Three of the four lower terminals in our surge protector's base hold no metal. We need a piece that shuts both openings of such a terminal, so that nobody pushes a wire or a screwdriver into it.

Sizes count from the screw hole's axis and the base's front face.
- Screw hole: 6.6 mm across, widening to 7.5 mm at the face.
- Room behind it: from 5.6 to 31.2 mm deep, 4.95 mm above and below the axis, 12 mm wide between ribs. For its first 3 mm it reaches only 4.2 mm below the axis. Its rear wall ends 3.05 mm below the axis, above a slot that runs 5.45 mm further back.
- Wire mouth: 8.2 x 8.2 mm, in the underside, from 21.4 to 29.6 mm deep. It enters the room through its lower wall.

The base is split through the middle of both openings. The piece is laid in from the side before the next slice closes over it, and must not come out afterwards. Indoors, −25 to +70 °C. 180,000 a year.

One piece can shut both openings because they lead into the same room. A round stud fills the screw hole and a tongue runs back across the wire mouth.

The stud is 6.4 mm across at its root and ends 0.3 mm below the face. Behind it, a plate of 10 x 8 mm is too large for the 6.6 mm hole. The tongue ends 0.1 mm from the rear wall, which traps the plug in the closed base without a clip or glue. The tip of a flat tongue would overlap that wall by only 1 mm, and the play at the stud lets it sink about as far, so a push on the stud could drive it into the slot below. The tongue therefore has a rib on top along each edge, 1.5 mm wide at its root and 1.8 mm high. The ribs raise the overlap to 2.8 mm, and the tip can sink only 1.2 mm before it meets the room's lower wall.

The tongue is 10 mm wide at its root and about 9.5 mm at its tip, which still covers the 8.2 mm mouth on both sides. It starts 2.2 mm thick between its ribs.

It is injection moulded in PA6-GF30 V0, which is flame-retardant and suits 180,000 a year. The stud is hollow from behind, as a solid 6.4 mm lump would sink and cool slowly. Stud and tongue taper by 0.6° to leave the mould. The hollow is 3.4 mm across, which leaves the stud 1.5 mm walls. With 1.2 mm walls like the plate, it would be 4 mm across and the tongue would stand 0.2 mm in the way of its core, which couldn't be drawn out.

CAD program (build123d, mm):

```python
"""Blanking plug. Shuts the screw hole and, with its tongue, the wire mouth of an unused terminal.

x and z count from the screw hole's axis, z upward. y runs into the base, whose front face is at y = -44.
"""

from build123d import *

DRAFT = 0.6
FACE = -44
RECESS = -42
PLAY = 0.2
WALL = 1.2
STUD_WALL = 1.5  # keeps the hollow's core clear of the tongue
WELL_D = 6.6
SCREW_L = 12.2
HEAD_H = 2.2
HEAD_Y = RECESS + 3.8  # face of the screw's head in a terminal that has one
STRAP_T = 1.2
CAGE_T = 1.5
OPENING = 8.2
TIP_Y = HEAD_Y + HEAD_H + SCREW_L
CAGE_Y = TIP_Y - PLAY - CAGE_T / 2
CAGE_DEPTH = CAGE_T + PLAY + STRAP_T + OPENING
CHAMBER_Y = (HEAD_Y - PLAY, CAGE_Y + CAGE_DEPTH + CAGE_T / 2 + 0.1)
CUT = Mode.SUBTRACT


def rect(u0, u1, v0, v1):
    return [(u0, v0), (u1, v0), (u1, v1), (u0, v1)]


def prism(outline, start, end, mode=Mode.ADD, taper=DRAFT, plane=Plane.YZ, play=0):
    """Extrudes an outline from start to end along the plane's normal; it narrows by the draft."""
    with BuildPart(mode=Mode.PRIVATE) as feature:
        with BuildSketch(plane.offset(start)):
            Polygon(*outline, align=None)
            if play:
                offset(amount=play, kind=Kind.INTERSECTION)
        way = plane.z_dir * (1 if end > start else -1)
        extrude(amount=abs(end - start), dir=way)
        if taper:
            walls = [f for f in feature.faces() if abs(f.normal_at().dot(way)) < 0.5]
            draft(walls, Plane(plane.offset(start).origin, z_dir=way), taper)
    return add(feature.part, mode=mode)


front, rear = CHAMBER_Y[0] + 0.1, CHAMBER_Y[1] - 0.1
with BuildPart() as plug:
    prism(rect(-4, 4, -5, 5), front, front + WALL, taper=0, plane=Plane.ZX)
    # The tongue's ribs keep its tip from sinking below the rear wall
    prism([(-4, -5), (0, -5), (0, -3.5), (-1.8, -3.5), (-1.8, 3.5), (0, 3.5), (0, 5), (-4, 5)], front + WALL, rear, plane=Plane.ZX)
    with BuildSketch(Plane.XZ.offset(-front)):
        Circle(WELL_D / 2 - 0.1)
    extrude(amount=front - FACE - 0.3, taper=DRAFT)
    with BuildSketch(Plane.XZ.offset(-front - WALL)):
        Circle(WELL_D / 2 - 0.1 - STUD_WALL)
    extrude(amount=front - FACE - 0.3, taper=DRAFT, mode=CUT)

result = plug.part
```
